Over a pool robot's water outlet, fingers must be kept from an impeller whose top is at z = 218 (heights from the pool floor, on the outlet's axis), while 15 m³/h passes upward. The guard stands on a duct that ends at z = 245 with a 66 mm bore, a 70.8 mm outside and two opposite notches 6.3 mm wide and 2.6 mm deep; above it a top frame leaves a seat 72.4 mm across up to z = 252.1, then narrows to a 66 mm opening that widens into a dish at z = 255. It sees full sun; 30,000 a year.

Sunlight decides for ASA, and the shape moulds between two plain halves. A rim of 71.4 mm stands on the duct from z = 245 to 252, with 0.1 mm under the frame's lip. The frame therefore holds the guard down and it needs no screws. Two keys, 6 mm wide, drop into the duct's notches and stop it turning.

Twelve spokes 1.6 mm thick run from a small hub to the rim, and a ring at about 22 mm radius ties them. Spokes alone would leave gaps of nearly 15 mm at the outside. A child's finger sets the ring's place: with the ring 1 mm further in, the openings outside it would be 8.8 mm wide, and the 8.6 mm test finger for children from three years up (IEC 61032, probe 18) would go through and reach the impeller, 37 mm below the spokes' tops. The ring therefore has radii of 21.5 and 23.1 mm at its underside; the openings pass no more than 7.8 mm outside it and 7.6 mm inside it, which keeps that finger out. The spokes' undersides are at z = 249, 31 mm above the impeller. Set on edge, 6 mm deep, they block little of the flow. Their tops are level with the dish.

The model, in CadQuery:

```python
"""Grille. Twelve spokes and a ring over the outlet; two keys hold it in the duct, under the frame's lip."""

import math

import cadquery as cq

DRAFT = 0.6
OUTLET_D = 66
DISH_Z, GRILLE_Z, DUCT_TOP = 255, 252, 245


def turned(*section):
    """A round body from its section, as radius and height."""
    return cq.Workplane("XZ").polyline(section).close().revolve(360, (0, 0, 0), (0, 1, 0))


r = OUTLET_D / 2
grille = turned((r - 0.2, DUCT_TOP), (r + 2.7, DUCT_TOP), (r + 2.6, GRILLE_Z), (r - 0.3, GRILLE_Z), (r - 0.4, DISH_Z), (r - 2, DISH_Z), (r - 2.1, GRILLE_Z - 3))
middle_ring = turned((21.5, GRILLE_Z - 3), (23.1, GRILLE_Z - 3), (23, DISH_Z), (21.6, DISH_Z))  # keeps an 8.6 mm test finger out on both sides
hub = turned((2.6, GRILLE_Z - 3), (5.6, GRILLE_Z - 3), (5.5, DISH_Z + 1), (0, DISH_Z + 1.4), (0, DISH_Z - 1), (2.5, DISH_Z - 1))

# one drafted spoke, from inside the hub to inside the outer ring
foot = 1.6 / 2
top = foot - (DISH_Z - GRILLE_Z + 3) * math.tan(math.radians(DRAFT))
spoke = (
    cq.Workplane("YZ", origin=(4, 0, 0))
    .polyline([(-foot, GRILLE_Z - 3), (foot, GRILLE_Z - 3), (top, DISH_Z), (-top, DISH_Z)])
    .close()
    .extrude(r - 5)
)
for i in range(12):
    grille = grille.union(spoke.rotate((0, 0, 0), (0, 0, 1), i * 30))
grille = grille.union(middle_ring).union(hub)

keys = (
    cq.Workplane("XY", origin=(0, 0, DUCT_TOP))
    .pushPoints([(r + 1.2, 0), (-r - 1.2, 0)])
    .rect(2.2, 6)
    .extrude(-2.4)
)

result = grille.union(keys)
```
